A walking robot's hip has a fork that carries the leg's lift servo. This piece is the cheek that takes the servo's torque.

Take x from the leg's upright swing axis, outward, with all holes on one level line. At the body end the cheek lies flat on a block that runs from x -24 to x 37.5 and has M3 threads at x -20 and x 34. At the outer end it lies on the servo's horn: centre screw up to 3 mm at x 64, and an M2.5 thread in the horn's single arm at x 44.

The strongest servo stalls at 1.5 N m. At x 64 the foot adds 9.5 N upward and 8 N square to the cheek's face. The knee's parts turn past, and come as near as 19 mm to the lift axis. Six a year, for left and right legs alike.

All the holes are in line and both faces are flat, so a plain strip will do: laser-cut ABS, 18 x 2.5 mm. It is the same either way up, so it fits both sides of the robot.

The highest stress is just outside the block, at x 37.5. There the stall torque and the foot's load add up to 1.5 + 9.5 x 0.0265 = 1.75 N m. On edge, the strip's section modulus is 2.5 x 18² / 6 = 135 mm³, which gives 13 MPa. The sideways push adds 8 x 26.5 / 18.8 = 11 MPa; ABS bears both.

The strip runs from x -25 to x 70. The outer end leaves 4.3 mm of plastic beyond the centre hole and stays well short of the knee's parts. Holes are 3.4 mm for the M3 and centre screws and 2.9 mm for the M2.5. The horn and centre screws, 20 mm apart, carry 75 N each from the stall torque; the foot's 9.5 N upward brings the centre screw to 84.5 N.

CAD program (OpenSCAD, mm):

```openscad
// Horn strip. The straight cheek of the hip fork, drawn lying flat; x is measured from the swing axis, which passes beside it.

$fn = 96;

SHEET = 2.5;
STRIP_W = 18;
HORN_CLEAR = 2.9;  // M2.5
M3_CLEAR = 3.4;
HORN_REACH = 20;  // from the axis to the horn's screw
HIP_L = 64;  // swing axis to lift axis
STRIP_TAIL = -25;
HORN_STRIP_TIP = HIP_L + 6;
STRIP_SCREWS = [34, -20];

eps = 0.01;

module hole(x, d) {
    translate([x, 0, -eps])
        cylinder(d = d, h = SHEET + 2 * eps);
}

difference() {
    translate([STRIP_TAIL, -STRIP_W / 2, 0])
        cube([HORN_STRIP_TIP - STRIP_TAIL, STRIP_W, SHEET]);
    for (x = concat(STRIP_SCREWS, [HIP_L]))
        hole(x, M3_CLEAR);
    hole(HIP_L - HORN_REACH, HORN_CLEAR);
}
```
